- Needed: 60 a year, one in each lifting arm.
- It keeps two 12 mm side plates 110 mm apart between two pivots that lie 160 mm above one another.
- Datum: the point midway between the pivots.
- Each plate has one countersunk 9 mm hole there, for a screw from outside.
- The upper pivot carries a swinging link with a round end of 54 mm radius; the lower one has a round end of 43 mm radius. The upper link also has a tail, which comes within 22 mm of the datum at the top of its travel. The lower link stays 37 mm away.
- The bar is pressed between the plates by its own fastening and carries none of the arm's weight.
- Painted surroundings, dust and coolant mist.

Only the length matters here: it has to match the 110 mm gap. A piece of 20 mm bright round bar in S235, sawn a little long, needs no turning outside. Both ends are faced on the lathe, to 110 mm, because a saw cut is neither true enough in length nor square enough to seat on.

Each end gets a blind M8 thread, 16 mm deep, on the axis. Twice the screw's diameter is ample in mild steel, and the two holes leave solid metal between them in the middle.

At 20 mm diameter there are 6 mm of metal round the thread, and the ends give the plates a flat ring to seat on. The bar's radius of 10 mm leaves almost 12 mm to the upper link's tail and 27 mm to the lower link, so both can swing past. A thicker bar would add nothing, since the bar carries no weight.

The part in FreeCAD (millimetres):

```python
"""Tie bar."""

import math
import FreeCAD as App
import Part
from FreeCAD import Vector

PITCH = {4: 0.7, 5: 0.8, 6: 1, 8: 1.25, 10: 1.5, 12: 1.75, 16: 2, 20: 2.5}
HEAD_INSIDE = 110
TIE_D = 20
Z = Vector(0, 0, 1)


def tan(degrees):
    return math.tan(math.radians(degrees))


def drill(part, holes):
    """Sinks the holes into the part. A blind thread is drilled three pitches deeper."""
    for at, along, d, depth in holes:
        part = part.cut(Part.makeCylinder(d / 2, depth, at, along))
        core, deep = core_of(d) / 2, depth + 3 * PITCH[d]
        part = part.cut(Part.makeCylinder(core, deep, at, along))
        part = part.cut(Part.makeCone(core, 0, core / tan(59), at + along * deep, along))
    return part.removeSplitter()


def core_of(d):
    return round(d - PITCH[d] + 0.001, 1)


TIE_HOLES = [(Vector(0, 0, side * HEAD_INSIDE / 2), Z * -side, 8, 16) for side in (-1, 1)]

bar = Part.makeCylinder(TIE_D / 2, HEAD_INSIDE, Vector(0, 0, -HEAD_INSIDE / 2))
bar = drill(bar, TIE_HOLES)

result = bar
Part.show(result)
```
